- Separates the end of a brake coil from the steel floor of its pocket, before resin is poured round both.
- Datum: the pocket's axis. Pocket: inner radius 46, outer radius 59. Coil: radius 47 to 58.
- Three coil leads, 1.6 mm thick and side by side over 5.2 mm, leave through a 7 mm hole in the floor at radius 52.5. The floor is 9 mm thick, and behind it the leads turn outwards. The hole's steel edge must not touch them.
- 24 V DC, coil at up to 120 °C.
- Every tenth of a millimetre here is lost to the coil.
- 3,000 a year.

At 24 V the danger is a wire chafed through on steel, not the voltage. Aramid paper 0.3 thick resists that, stands 120 °C with room to spare, and costs the coil almost no depth.

The ring spans radius 46.4 to 58.6. That is 0.4 clear of each pocket wall, so it drops in flat, and it still overlaps the coil by 0.6 on both sides.

One 6 mm hole at radius 52.5 lets the leads through. It is smaller than the hole in the steel, so with the ring centred a lip of paper stands 0.5 inside the front edge all round. The leads need 5.2, so they still pass.

The lip alone does not keep the leads off the steel. The ring's 0.4 of play can leave only 0.1 of it, a turn of 0.5 at the hole leaves none on one side, and the hole's back edge, where the leads turn outwards, has no paper at all. So the coil's designer is asked for a glass-fibre sleeve over the three leads, bore 4, wall 0.3 and 15 long, varnished to them at the coil. It covers them through the floor and 5 beyond, so both edges of the hole meet the sleeve and not the leads. Flattened over the leads it is 5.2 + 0.6 = 5.8 wide, and passes the 6 mm hole. The sleeve belongs to the coil, so the model below is the paper ring alone. Until the coil has its sleeve, the leads can still chafe on the steel, and no coil is to be potted.

A flat ring with one hole is cut in one stroke on a steel-rule die, which is cheap enough for 3,000 a year.

The model, in FreeCAD:

```python
"""Coil insulator. Keeps the coil off the pocket's floor. Its hole lets the sleeved leads through."""

import FreeCAD as App
import Part
from FreeCAD import Vector

LINER_T = 0.3
COIL_POCKET_R = (46, 59)
INSULATOR_T, INSULATOR_PLAY, INSULATOR_HOLE = LINER_T, 0.8, 6
BRAKE_LEAD_PLACE = Vector(0, sum(COIL_POCKET_R) / 2, 0)

insulator = Part.makeCylinder(COIL_POCKET_R[1] - INSULATOR_PLAY / 2, INSULATOR_T)
insulator = insulator.cut(Part.makeCylinder(COIL_POCKET_R[0] + INSULATOR_PLAY / 2, INSULATOR_T))
insulator = insulator.cut(Part.makeCylinder(INSULATOR_HOLE / 2, INSULATOR_T, BRAKE_LEAD_PLACE))

result = insulator
Part.show(result)
```
